A belt pulley turns a hollow column to one of six stations. Heights are from the bearing face that it stands on.
- Shaft 39.98 across, with a 5 mm wide key, 10 long with round ends, that stands 2 mm out.
- Clamped between a bearing's inner ring at 0 and a sleeve 45 across at 12.5. The fixed housing round the bearing is also at height 0.
- GT2 belt, 2 mm pitch, 9 wide, its middle at height 6. It comes from a flanged 20-tooth pulley; six motor turns must make one column turn.
- Carries a 1 mm index disc with its underside at 11.5, bore 53.2, and three M4 screws on radius 31, 120° apart, one of them 18° clockwise from the key seen from above.
- Peak torque 2.8 N m, both ways.
- Dry, inside the base. 25 a year.

Six to one from 20 teeth means 120 teeth, a rim of 75.9 mm. The blank is turned from 6061, and its teeth are hobbed with a stock module 0.6 hob set out to the GT2 rim. The rim has no flanges, so the hob runs out freely on both sides; the motor pulley's flanges keep the belt in place. At 11 mm the teeth are 2 mm wider than the belt.

A boss 0.5 mm high and 45 mm across stands on the inner ring and lifts the rim off the fixed housing. On top, a 53 mm pilot, 1 mm high, centres the index disc and takes the sleeve's clamping force, so the thin disc is not squeezed.

The bore is 40.04 mm, a close sliding fit. The keyway is broached right through. At 2.8 N m the key carries 2.8 / 0.02 = 140 N, about 14 MPa on its 5 mm of straight flank.

CAD program (build123d, mm):

```python
"""Column pulley. z = 0 is the underside of the toothed rim, 0.5 above the bearing face."""

import math
from functools import cache
from build123d import *

LEAD_IN = 0.4
BEARING_BORE = 40
SPACER_D = 45
SHAFT_SEAT_D = BEARING_BORE + 0.04
BELT_PITCH = 2
BELT_LINE = 0.254
SMALL_TEETH = 20
LARGE_TEETH = 120
SMALL_R, LARGE_R = (n * BELT_PITCH / math.tau - BELT_LINE for n in (SMALL_TEETH, LARGE_TEETH))
PULLEY_W = 11
PULLEY_BOLT_R = 31
PULLEY_MODULE, PULLEY_PRESSURE, PULLEY_SHIFT, PULLEY_BACKLASH = 0.6, 14.5, 3.2, 0.08  # a stock hob, set out to the GT2 rim
COLUMN_PULLEY_BOSS = 0.5
KEYWAY_W = 5.06
KEYWAY_R = 22.3
DISC_T = 1
DISC_PILOT_D = 53
MODULE = 1.5
SHIFT = 0.9
BACKLASH = 0.15
ARM_SKEW = 18


def polar(radius, angle):
    return radius * math.cos(math.radians(angle)), radius * math.sin(math.radians(angle))


def circle_of(radius, count, start=0):
    return [polar(radius, start + 360 * k / count) for k in range(count)]


def facing(point, way):
    """A place whose z points along way."""
    return Plane(origin=point, z_dir=way).location


DISC_SCREWS = circle_of(PULLEY_BOLT_R, 3, -ARM_SKEW)
LOW = (Align.CENTER, Align.CENTER, Align.MIN)
HIGH = (Align.CENTER, Align.CENTER, Align.MAX)


def lead_in(d, size=LEAD_IN):
    """A chamfer on the mouth of a bore at the current places."""
    Cone(d / 2, d / 2 + size, size, align=HIGH, mode=Mode.SUBTRACT)


def gear_outline(teeth, tip, module=MODULE, shift=SHIFT, backlash=BACKLASH, pressure=20):
    """Involute teeth, one of them on +x."""
    alpha, pitch_r = math.radians(pressure), module * teeth / 2
    involute = lambda a: math.tan(a) - a
    thickness = module * (math.pi / 2 + 2 * shift * math.tan(alpha)) - backlash
    half = lambda r: math.degrees(thickness / 2 / pitch_r + involute(alpha) - involute(math.acos(pitch_r * math.cos(alpha) / r)))
    root = pitch_r + module * (shift - 1.25)
    radii, step = (root, (root + tip) / 2, tip), 360 / teeth
    with BuildSketch() as outline:
        with BuildLine():
            for angle in (step * k for k in range(teeth)):
                ThreePointArc(*(polar(r, angle - half(r)) for r in radii))
                Line(polar(tip, angle - half(tip)), polar(tip, angle + half(tip)))
                ThreePointArc(*(polar(r, angle + half(r)) for r in radii[::-1]))
                Line(polar(root, angle + half(root)), polar(root, angle + step - half(root)))
        make_face()
    return outline.sketch


@cache
def pulley_outline():
    """120 hobbed grooves with open flanks, 0.03 clear of a GT2 belt's tooth."""
    return gear_outline(LARGE_TEETH, LARGE_R, PULLEY_MODULE, PULLEY_SHIFT, PULLEY_BACKLASH, PULLEY_PRESSURE)


with BuildPart() as pulley:
    extrude(pulley_outline(), amount=PULLEY_W)
    Cylinder(SPACER_D / 2, COLUMN_PULLEY_BOSS, align=HIGH)
    with Locations((0, 0, PULLEY_W)):
        Cylinder(DISC_PILOT_D / 2, DISC_T, align=LOW)
    Hole(SHAFT_SEAT_D / 2)
    with Locations(facing((0, 0, -COLUMN_PULLEY_BOSS), (0, 0, -1))):
        lead_in(SHAFT_SEAT_D)
    with Locations((KEYWAY_R / 2, 0)):
        Box(KEYWAY_R, KEYWAY_W, 4 * PULLEY_W, mode=Mode.SUBTRACT)
    with Locations(*DISC_SCREWS):
        Hole(4 / 2)

result = pulley.part
```
